- Job: tie the front and rear rails of a cabinet's base frame together and carry the plastic floor between them.
- Datum: the top of the frame, on which the floor lies flat.
- Neighbours: two stainless rails, 50 mm square, with their tops at the datum and their inner faces 980 mm apart. The part meets both squarely and is joined to them for good, all round.
- At the two ends of the frame, 8 mm corner plates lie 50 mm below the datum.
- Load: the full cabinet weighs about 480 kg. The most loaded part takes some 1300 N, spread along its length. Sag under 1 mm, so that the floor stays flat.
- Environment: cleanroom, wet wiping, now and then spilt isopropanol.
- Number: 100 a year.

The part is a beam 980 mm long with a flat top, in a place that gets wet. I take 50 x 50 mm square tube in stainless 304. It matches the rails in height, so the floor lies flush and the end parts rest on the corner plates. It also welds to the rails without a change of metal.

A 2 mm wall is enough. 1300 N spread over 980 mm bends it with 159 N m, which gives about 30 MPa at mid-span with the vent hole taken out. The sag is about 0.6 mm.

The tube is sawn square to length. Welding all round closes both ends, and the trapped air would blow through the last of the seam. One 5 mm hole in the middle of the underside lets it out, where the floor does not cover it and water does not stand.

The part in FreeCAD (millimetres):

```python
"""Cross rail. The origin is the middle of the tube; the brief's datum, its top, lies at z = 25."""

import FreeCAD as App
import Part
from FreeCAD import Vector

UP = Vector(0, 0, 1)
DEPTH = 1100
TUBE = 50
TUBE_WALL = 3
TUBE_R = 4
WELD_VENT = 5
FOOT_INSET = 35
CROSS_RAIL_WALL = 2


def rounded_bar(size, radius, length):
    """A square bar along y, centred on the origin, with its long edges rounded."""
    bar = Part.makeBox(size, length, size, Vector(-size / 2, -length / 2, -size / 2))
    long_edges = [e for e in bar.Edges if e.BoundBox.YLength > length / 2]
    return bar.makeFillet(radius, long_edges)


def frame_tube(length, wall):
    outside = rounded_bar(TUBE, TUBE_R, length)
    inside = rounded_bar(TUBE - 2 * wall, TUBE_R - wall, length)
    return outside.cut(inside)


rail = frame_tube(DEPTH - 2 * FOOT_INSET - TUBE, CROSS_RAIL_WALL)
rail = rail.cut(Part.makeCylinder(WELD_VENT / 2, TUBE_WALL, Vector(0, 0, -TUBE / 2), UP))

result = rail
Part.show(result)
```
